Six cables pass through the gearbox that rolls a robot's forearm. They need a smooth way through, with the gear grease kept outside it.

Distances run back from the gearbox's output face:

- 0 to 3: recess 56.4 mm across; the forearm closes it, with a 44 mm opening.
- 3 to 45: bore of 50 mm in the output carrier.
- 45 to 168: input sleeve and gear, bore 52 mm or more, turning at up to 1,320 rpm.
- 177 to 185: a 50 x 68 x 8 mm lip seal in the fixed housing. A wall follows at 185.

The part turns with the carrier, ±185° at up to 158°/s, against the seal's drag. The cables fill a 34 mm circle and twist inside. There is no room for screws. Grease must not creep along the carrier's bore. 300 a year.

The far end runs in a lip seal, which settles the material: steel, not aluminium. The rubbing speed is only π x 0.05 x 26.3 / 60 = 0.07 m/s, so C45 needs no hardening. The piece is turned from tube.

The outside is 49.96 mm. That suits the seal, clears the turning sleeve by 1 mm, and leaves 0.04 mm of play in the carrier's bore for oil-proof retaining compound. The compound seals the joint and carries the seal's drag without screws.

A collar 56 mm across and 3 mm thick lies in the recess. The forearm shuts it in, so the tube can't wander even if the bond fails. The collar must end flush with the carrier's face or up to 0.1 mm below it, never proud, or it would hold the forearm off the carrier. The whole length is 184.5 mm, which reaches 7.5 mm into the 8 mm seal and stops 0.5 mm short of the wall.

The 42 mm bore leaves 4 mm round the cables and a 4 mm wall.

The part in FreeCAD (millimetres):

```python
"""J4 cable tube, about z. The gearbox's output face is z = 0, and the tube runs back from it to z = -184.5."""

import FreeCAD as App
import Part
from FreeCAD import Vector

SLIP = 0.04


def half_section(points):
    """A half section through (radius, z) points, to revolve about z."""
    return Part.Face(Part.makePolygon([Vector(r, 0, z) for r, z in points + points[:1]]))


J4_BORE = 50
J4_X = 330
J4_WALL = 154
J4_SEAL = (50, 68, 8)
J4_SEAL_X = J4_WALL - J4_SEAL[2] - 1
J4_TUBE_LENGTH, J4_TUBE_BORE = J4_X - J4_SEAL_X - 0.5, 42
J4_TUBE_COLLAR = (56, 3)  # caught between the reducer's carrier and the forearm

edge = 1  # chamfer on the outward corners
inner = J4_TUBE_BORE / 2
outer = (J4_BORE - SLIP) / 2
collar = J4_TUBE_COLLAR[0] / 2
back = -J4_TUBE_LENGTH
shoulder = -J4_TUBE_COLLAR[1]

J4_TUBE = [
    (inner + edge, back),
    (outer - edge, back),
    (outer, back + edge),
    (outer, shoulder),
    (collar - edge, shoulder),
    (collar, shoulder + edge),
    (collar, -edge),
    (collar - edge, 0),
    (inner + edge, 0),
    (inner, -edge),
    (inner, back + edge),
]

result = half_section(J4_TUBE).revolve(Vector(0, 0, 0), Vector(0, 0, 1), 360)
Part.show(result)
```
